In a linkage that spaces eight pipetting slides evenly, the last slide carries the pivot of a common lever, and each of the other seven is tied to that lever by its own link. This is the link for the slide four gaps away from the lever's pivot.

- One end turns on a 3.97 mm shoulder on the slide, the other on a 3.97 mm pin in the lever.
- Links grow by 27.5 mm per gap, and this one must follow the series exactly.
- Its neighbours lie parallel in the same layer. With the slides closed up, the centre lines are only 7.9 mm apart.
- The layer is 1.6 mm deep.
- The slide needs up to 5 N, which is up to 11 N along the link, pushing or pulling.
- It gets splashed with buffer.
- Yearly need: 150.

Four steps of 27.5 mm put the two holes 110 mm apart. That distance sets the slide's place, so both holes are reamed to 4.0 mm after laser cutting. On 3.97 mm pins this leaves 0.03 mm of play each.

Width is limited by the neighbours: 7 mm leaves 0.9 mm between links when the slides are closed. Round ends of the same width keep that gap as the links turn, and leave 1.5 mm of metal beside each hole.

Thickness is limited by the 1.6 mm layer. 1.5 mm sheet leaves 0.1 mm to move freely. Pushed from its ends, the strip would buckle at about 310 N, nearly thirty times its load.

Stainless 304 needs no coating, which would spoil the fits and fill the narrow gaps.

The part in FreeCAD (millimetres):

```python
"""Pitch rib 4."""

import FreeCAD as App
import Part
from FreeCAD import Vector

RIB_STEP = 27.5
LINK_W = 7
LINK_T = 1.5


def holes(shape, centres, d):
    drills = [Part.makeCylinder(d / 2, LINK_T + 2, Vector(-1, u, v), Vector(1, 0, 0)) for u, v in centres]
    return shape.cut(drills)


def link(length):
    r = LINK_W / 2
    edges = [
        Part.LineSegment(Vector(0, r, 0), Vector(0, r, length)).toShape(),
        Part.Arc(Vector(0, r, length), Vector(0, 0, length + r), Vector(0, -r, length)).toShape(),
        Part.LineSegment(Vector(0, -r, length), Vector(0, -r, 0)).toShape(),
        Part.Arc(Vector(0, -r, 0), Vector(0, 0, -r), Vector(0, r, 0)).toShape(),
    ]
    body = Part.Face(Part.Wire(edges)).extrude(Vector(LINK_T, 0, 0))
    return holes(body, [(0, 0)], 4)


def rib(gaps):
    return holes(link(gaps * RIB_STEP), [(0, gaps * RIB_STEP)], 4)


result = rib(4)
Part.show(result)
```
